This part closes the top of a drone's outrunner motor and carries its two folding blades. Speed: 2,500 rpm, either way round.

Heights are from the upper bearing's top face, on the motor's axis:
- Shaft: 25.06 mm diameter where it enters, from 0.5 to 15. The part also stands on the bearing's inner ring.
- Magnet ring: steel, 112 mm outside and 107 inside, its top edge at 9.
- Windings, standing still: up to 7.5, between radii 38 and 48.
- Blade bolts: 45 mm each side of the axis, 10 mm shoulder, M8 x 8 thread; the washers under the blades lie at 19.
- Each blade pulls outward with 4.3 kN, 26.5 mm above that face. A plate above the blades, held by four M4 screws on a 36 mm circle, holds the bolts' shoulders from 35.5 to 41.5 and shares the pull.
- A fan disc lies at 15, on two M3 screws at ±34, square to the blades' line. It needs air from the windings.
- 190 N thrust, 15 N m. 240,000 a year.

The pull of the blades governs. By levers this part takes 58 percent of it, about 2.5 kN a side, and the plate above takes the rest.

I die-cast it in A380 for the bosses and windows. The shaft bore and the 106.9 mm spigot for the magnet ring are turned in one chucking, so that they run true together. The shaft goes into a 25.00 mm bore with 0.06 mm of interference.

The spokes toward the blades are 32 mm wide and 6 mm thick: 2,500/192 = 13 MPa in tension. The other two are 10 mm wide and as thick, which gives the fan's M3 x 6 screws 4.5 mm of thread. Between the spokes four windows open outward under the fan.

The wide spokes also bend, and this sets their thickness. If the thread carries nothing, the pull enters at the bolt's shoulder, 5.75 mm above their middle: 2,500 x 5.75/192 = 75 MPa, with the tension 88, against 160 at yield. Spokes of 3.5 mm would yield: the pull would enter 4.5 mm above their middle, and 2,500 x 4.5/65 + 2,500/112 = 194 MPa. The added thickness lies underneath, and leaves 1.5 mm above the windings.

Each bolt's shoulder stands 2.5 mm deep in its boss. If the thread carried nothing, that edge would see 2,500/25 = 100 MPa, against 160 at yield, so this is the place to test. The bosses end 1 mm above the windings, which leaves little for tolerance.

The model, in build123d:

```python
"""Rotor cap. z runs up the motor's axis; the upper bearing's top face lies at z = 103."""

import math
from build123d import *

PIN_D = 10
BEARING_BORE = 25
HUB_TOP = 103
BELL_D = 112
BELL_BORE = 107
BELL_TOP = 112
CAP_TOP = 118
FAN_D = 136
FAN_T = 1.5
FAN_SCREW_R = 34
VENT_R, SPOKES = (27, 50), (32, 10)  # the cap's windows, and its spokes along and across the blades
BLADE_R = 45
BOSS_TOP = 122
BOLT_L = 25
BOLT_SUNK = 2.5
CLAMP_TOP = BOSS_TOP - BOLT_SUNK + BOLT_L
CLAMP_SCREW_R = 18


def sin(angle):
    return math.sin(math.radians(angle))


def cos(angle):
    return math.cos(math.radians(angle))


def tan(angle):
    return math.tan(math.radians(angle))


Z = Vector(0, 0, 1)
HERE = Location()
ADD, CUT, APART = Mode.ADD, Mode.SUBTRACT, Mode.PRIVATE


def spot(frame, *point):
    return (frame * Pos(*point)).position


def way(frame, direction):
    return spot(frame, Vector(direction)) - frame.position


def seat(point, out):
    """The frame of a screw whose head bears at point and looks along out."""
    return Plane(point, z_dir=out).location


def ring(radius, count, start=0):
    return [(radius * cos(start + 360 * k / count), radius * sin(start + 360 * k / count)) for k in range(count)]


def corner(before, point, after, radius):
    """Start, middle, end and centre of the arc that rounds a corner."""
    a, b = (before - point).normalized(), (after - point).normalized()
    half, inward = a.get_angle(b) / 2, (a + b).normalized()
    centre = point + inward * (radius / sin(half))
    return point + a * (radius / tan(half)), centre - inward * radius, point + b * (radius / tan(half)), centre


def sketch(outline, axis="Z", level=0, inset=0):
    """The face inside an outline of (u, v) or (u, v, corner radius), square to an axis."""
    place = {"X": lambda p: Vector(level, p.X, p.Y), "Y": lambda p: Vector(p.X, level, p.Y), "Z": lambda p: Vector(p.X, p.Y, level)}[axis]
    points, count = [Vector(*p[:2]) for p in outline], len(outline)
    sense = math.copysign(1, sum(points[k - 1].cross(points[k]).Z for k in range(count)))
    normals = [Z.cross(points[k] - points[k - 1]).normalized() * sense for k in range(count)]
    turns = list(zip(normals, normals[1:] + normals[:1]))
    points = [p + (a + b) * (inset / (1 + a.dot(b))) for p, (a, b) in zip(points, turns)]
    stops = []
    for k, (given, (a, b)) in enumerate(zip(outline, turns)):
        radius = given[2] - inset * sense * math.copysign(1, a.cross(b).Z) if given[2:] and given[2] else 0
        stops.append([place(p) for p in (corner(points[k - 1], points[k], points[(k + 1) % count], max(radius, 0.3))[:3] if radius else [points[k]])])
    edges = []
    for before, here in zip(stops[-1:] + stops, stops):
        edges += [Edge.make_line(before[-1], here[0])] if (before[-1] - here[0]).length > 1e-5 else []
        edges += [Edge.make_three_point_arc(*here)] if here[1:] else []
    return Face(Wire(edges))


def turned(profile, at=HERE, mode=ADD):
    """A profile of (r, z) revolved about z."""
    return revolve(at * sketch(profile, "Y"), Axis(at.position, way(at, Z)), mode=mode)


def peg(start, along, d, length, draft=0, mode=ADD):
    return turned([(0, 0), (d / 2, 0), (d / 2 - length * tan(draft), length), (0, length)], seat(start, along), mode)


def hole(start, along, d, depth, draft=0):
    return peg(start, along, d, depth, draft, CUT)


def drilled(seats, d, depth, lead=0):
    """A hole under each screw's head, begun lead above it."""
    for at in seats:
        hole(spot(at, 0, 0, lead), way(at, -Z), d, depth + lead)


CLAMP_SEATS = [seat((x, y, CLAMP_TOP - 3.5), Z) for x, y in ring(CLAMP_SCREW_R, 4, 45)]
FAN_SEATS = [seat((x, 0, CAP_TOP + FAN_T), Z) for x in (-FAN_SCREW_R, FAN_SCREW_R)]
BLADE_SEATS = [Pos(0, y, 0) for y in (BLADE_R, -BLADE_R)]
CAP_SPIGOT = [(BELL_BORE / 2 - 0.53, 108), (BELL_BORE / 2 - 0.03, 108.5), (BELL_BORE / 2 - 0.03, BELL_TOP), (57, BELL_TOP)]
CAP_PARTING = 114.5


def cap_vents(outer):
    """Four windows; above the rim they open outward, 800 mm2 in all, into the fan's vanes."""
    with BuildSketch(Plane.XY.offset(CAP_PARTING), mode=APART) as vents:
        Circle(outer)
        Circle(VENT_R[0], mode=CUT)
        Rectangle(SPOKES[0], FAN_D, mode=CUT)
        Rectangle(FAN_D, SPOKES[1], mode=CUT)
        fillet(vents.vertices(), 3)
    return vents.sketch


def rotor_cap_casting():
    with BuildPart() as cap:
        turned([(11.7, HUB_TOP - 0.5), (14.3, HUB_TOP - 0.5), (14.4, HUB_TOP + 1.5), (15.4, HUB_TOP + 2), (15.7, 111), (23, 111), (23.1, 112),  # from here to the rim, the spokes' underside
                (50.3, 112), (50.6, 108), (54, 108), (54.1, BELL_TOP - 0.5), (55.9, BELL_TOP - 0.5), (56, CAP_PARTING), (52, CAP_PARTING), (45, CAP_TOP), (12, CAP_TOP)])
        for outer, along in ((VENT_R[1], -Z), (BELL_D / 2 + 4, Z)):
            extrude(cap_vents(outer), 4, along, taper=-3, mode=CUT)
        for at in BLADE_SEATS:
            turned([(0, 111.5), (7, 111.5), (7.2, CAP_PARTING), (9.5, CAP_PARTING), (9.3, BOSS_TOP), (0, BOSS_TOP)], at)
            hole(spot(at, 0, 0, BOSS_TOP), -Z, 5.8, 12, 2)
    return cap.part


with BuildPart() as cap:
    add(rotor_cap_casting())
    turned([(0, 100), (16, 100), (16, HUB_TOP), (BEARING_BORE / 2, HUB_TOP), (BEARING_BORE / 2, 120), (0, 120)], mode=CUT)
    turned([(CAP_SPIGOT[0][0], 107), *CAP_SPIGOT, (57, 107)], mode=CUT)
    drilled([at * Pos(0, 0, BOSS_TOP) for at in BLADE_SEATS], 8, 12)
    drilled([at * Pos(0, 0, BOSS_TOP) for at in BLADE_SEATS], PIN_D, BOLT_SUNK)
    drilled(CLAMP_SEATS, 4, 31)
    drilled(FAN_SEATS, 3, 8)

result = cap.part
```
